A catapult's carriage pushes an aircraft by a pin at the top of this post. Once the aircraft runs ahead, the post must fall forward through 90°, clear of the propeller.

All from the pivot, an 8 mm pin across the rail:
- The drive pin sits 238 mm above, in a fork with a 12.1 mm slot, open up to 222 mm. Two M3 screws cross the slot 203 and 213 mm up and 5.5 mm ahead.
- Cheeks 18.2 mm apart hold the pivot. Rubber washers, 4 mm thick, go between and should be squeezed to 3.1 mm.
- A fixed face stands 11 mm ahead, from 11 to 23 mm below. The post leans on it while it pushes, and lies on its top edge when folded.
- The deck is 23 mm below.
- A rubber pad, 3 mm thick, is glued to the post's front from 92 to 172 mm up. As the post falls, the pad lands first, on a fixed block.
- Push: 480 N, and an estimated 690 N as the latch lets go.
- The operator raises it by hand. Outdoors; 300 a year.

The cheeks and two squeezed washers leave 12 mm for the post, which also fits the fork. That makes it a flat piece, laser-cut from 12 mm plate with its holes drilled. Rolled plate can be a few tenths of a millimetre thicker. The washers take that up, but the fork's slot spares only 0.1 mm, so the post's top 25 mm are milled down to 12 mm.

The heel reaches 20 mm below the pivot. Its corner then swings about half a millimetre above the deck, so it is as long as it can be. Even so, 690 N at the pin press the heel forward with about 11 kN, so the root is 22 mm wide round the pivot, with the pivot in its middle. Folded, the front face then lies on the fixed edge.

Above the root the post tapers to 11 mm at the fork. The plain bending stress there is highest where the taper starts, 59 mm up: 690 × 179 / (12 × 15.5² / 6) = 257 MPa. 7075 yields at 500; 6061, at 240, would bend.

A lug on the back with an 8 mm eye gives the hand something to raise it by. Four 3.2 mm holes lie along the middle.

The model, in CadQuery:

```python
"""Post. x runs across the rail, y forward from its rear end and z up from its underside; the pivot lies at y = 2049, z = 133."""

import cadquery as cq

POST_Y, POST_PIVOT_Z, POST_T, POST_W, POST_TIP_W, POST_HEEL, POST_TOP = 2052, 133, 12, 16, 11, 20, 352
POST_ROOT_W = 22  # the post widens rearward round its pivot, between the clevis's cheeks
POST_FRONT = POST_Y + POST_W / 2
POST_PIVOT_Y = POST_FRONT - POST_ROOT_W / 2
FORK_Z = (330, 378)
FORK_SCREWS = (336, 346)
FORK_SCREW_Y = POST_Y + (POST_W - POST_TIP_W) / 2
POST_HOLES = [(POST_Y + 1.5, POST_PIVOT_Z + 57 + 36 * k) for k in range(4)]
POST_LUG, POST_EYE, POST_EYE_D = (21, 27, 59, 17), (POST_Y - 14, POST_PIVOT_Z + 33), 8  # the lug by which the post is raised: foot, peak and tail over the pivot, height


def cross_holes(places, d):
    return cq.Workplane("YZ").pushPoints(places).circle(d / 2).extrude(POST_T, both=True)


front, rear, root, heel = POST_FRONT, POST_FRONT - POST_W, POST_FRONT - POST_ROOT_W, POST_PIVOT_Z - POST_HEEL
foot, peak, tail, high = POST_LUG

# corners (y, z, radius)
corners = [
    (front, heel, 1),
    (front, POST_TOP, 1),
    (front - POST_TIP_W, POST_TOP, 1),
    (front - POST_TIP_W, FORK_Z[0] - 10, 0),
    (rear + 0.5, POST_PIVOT_Z + tail, 8),
    (rear - high, POST_PIVOT_Z + peak, 2),
    (root, POST_PIVOT_Z + foot, 3),
    (root, heel, 6),
]
post = (
    cq.Workplane("YZ")
    .workplane(offset=-POST_T / 2)
    .polyline([(y, z) for y, z, _ in corners])
    .close()
    .extrude(POST_T)
)
for y, z, radius in corners:
    if radius:
        post = post.edges("|X").edges(cq.selectors.NearestToPointSelector((0, y, z))).fillet(radius)

post = (
    post.cut(cross_holes([(POST_PIVOT_Y, POST_PIVOT_Z)], 8.1))
    .cut(cross_holes([(FORK_SCREW_Y, z) for z in FORK_SCREWS], 3.2))
    .cut(cross_holes(POST_HOLES, 3.2))
    .cut(cross_holes([POST_EYE], POST_EYE_D))
)

result = post
```
